A sprung plunger locks the spindle of a dividing head; this part closes the plunger's bore, carries the spring and stops the plunger's way out. Depths count inward from the flat face of the housing's boss, which is 38 mm wide. The bore has an M24 x 1.5 thread, 15 mm deep. Seated, the plunger's end lies 20 mm deep, and it must stop after 8 mm of travel. The spring, 10 mm in diameter, stands on a floor 65 mm deep inside the plunger and needs 69 mm of length when seated. It is 90 mm long when free and pushes with up to 208 N. A hand lever 86 mm long draws the plunger out, through a gear of 12.5 mm pitch radius and a rack. Coolant and chips reach the outside, and the part comes out for service. The yearly number is 600.

Two depths settle this part. The plunger must stop 12 mm below the boss face, so the threaded end is 12 mm long and its end face is the stop. The spring must end 4 mm above the boss face, so a pocket 16 mm deep and 10.5 mm wide runs up into the head.

The head is 8 mm thick, which leaves 4 mm of steel over the pocket. It is 30 mm across and seats on the boss, so the stop's depth comes from the turned length and not from how far the thread is screwed in. A 3 mm relief under the head lets it seat fully.

The spring's 208 N is not the most that the cap must hold. At the stop, a hard pull of 200 N at the lever's end reaches it as 200 x 86 / 12.5 = 1376 N. Over the root of 7.8 mm of full thread, about 540 mm², that is under 3 N/mm², so free-cutting steel is enough. The cap is turned from bar and blackened. Two 4 mm holes, 3 mm deep on a 20 mm circle, take a pin spanner and leave no hexagon standing out.

The cap can jump out in service. When its thread lets go, 12 mm out, the spring is still pressed 9 mm short of its free length and pushes with 208 x 9 / 29 = 65 N. A plain head would give no warning of this, so it is marked by laser after blackening: SPRING on one side of the line through the spanner holes and HOLD CAP on the other, in letters 3 mm high. The mark doesn't take the push away: whoever unscrews the cap must press on it over the last turns and keep his or her face out of its way.

The part in OpenSCAD (millimetres):

```openscad
// Plunger cap. After blackening, its head is laser-marked SPRING and HOLD CAP.

$fn = 96;

THREAD_RELIEF = 3;
BOSS_END = 166;
PLUNGER_L = 64;
NOSE_AT = 82;
STROKE = 8;
SPRING_SEAT = 10.5;
CAP_D = 30;
CAP_T = 8;
CAP_THREAD = 24;
CAP_POCKET = 16;
CAP_HOLES = 20;
CAP_HOLE_D = 4;
CAP_HOLE_DEPTH = 3;
CAP_L = BOSS_END - NOSE_AT - PLUNGER_L - STROKE;
THREAD_CHAMFER = 1.2;
HEAD_CHAMFER = 1;
eps = 0.01;

module blind_hole(d, depth) {
    translate([0, 0, -depth])
        cylinder(d = d, h = depth + eps);
}

module plug_section(head) {
    root = CAP_THREAD / 2 - 1.2;
    polygon([
        [0, -CAP_L],
        [CAP_THREAD / 2 - THREAD_CHAMFER, -CAP_L],
        [CAP_THREAD / 2, -CAP_L + THREAD_CHAMFER],
        [CAP_THREAD / 2, -THREAD_RELIEF],
        [root, -THREAD_RELIEF],
        [root, 0],
        [CAP_D / 2, 0],
        [CAP_D / 2, head - HEAD_CHAMFER],
        [CAP_D / 2 - HEAD_CHAMFER, head],
        [0, head]
    ]);
}

// A screwed plug with holes for a pin spanner.
module plug(head) {
    difference() {
        rotate_extrude()
            plug_section(head);
        for (a = [0, 180])
            rotate([0, 0, a])
                translate([CAP_HOLES / 2, 0, head])
                    blind_hole(CAP_HOLE_D, CAP_HOLE_DEPTH);
    }
}

difference() {
    plug(CAP_T);
    translate([0, 0, -CAP_L])
        mirror([0, 0, 1])
            blind_hole(SPRING_SEAT, CAP_POCKET);
}
```
